Steel film frames slide into a rack until their round rims meet a stop at each side. This part is that stop. Datum: table level, on the inner face of the side plate; z up, mm.
- Seat: an upright half-round trough of radius 5 in the plate, its axis in the plate's face, open up to a cover at z 182.
- Plate holes, 4 wide, at z 27 and 167 pass M3 screws from outside; their tips end 3 beyond the trough's axis.
- Twelve rims, radius 148 and 1.2 thick, strike between z 18 and 160. With the rack tipped onto its rear, they press with 25 N in all on each stop.
- It must not shed metal, hold charge or need grease.
- 15 to 60 °C, in water and isopropanol; the plate is aluminium.
- 1000 a year.

The rims are thin steel and strike again and again, so I want a softer material that slides dry. Black antistatic acetal does that and builds up little charge.

The trough fits 10 mm round stock, so the part is ground rod, sawn to 168 mm. It stands from z 13 to 181, past the lowest and highest rims and 1 mm short of the cover.

Two M3 threads run across it, 140 mm apart. The screws engage 8 mm, which suits a thread in plastic. The holes are drilled right through, so there is no blind end to trap chips.

Between the screws, acetal outgrows aluminium by 140 × 87 µm/m·K × 40 K = 0.49 mm at 60 °C. The plate's 4 mm holes leave room for that. The 25 N is shared by up to twelve rims, about 2 N each.

The model, in FreeCAD:

```python
"""Stop rod, modelled from its lower end: z = 0 here is z 13 over the table. ROD_LOW, ROD_HIGH and ROD_SCREW_Z count from the table."""

import FreeCAD as App
import Part
from FreeCAD import Vector

ROD_D = 10
ROD_LOW = 13
ROD_HIGH = 181
ROD_SCREW_Z = (27, 167)

rod = Part.makeCylinder(ROD_D / 2, ROD_HIGH - ROD_LOW)
holes = [
    Part.makeCylinder(3 / 2, 2 * ROD_D, Vector(0, -ROD_D, z - ROD_LOW), Vector(0, 1, 0))
    for z in ROD_SCREW_Z
]

result = rod.cut(holes)
Part.show(result)
```
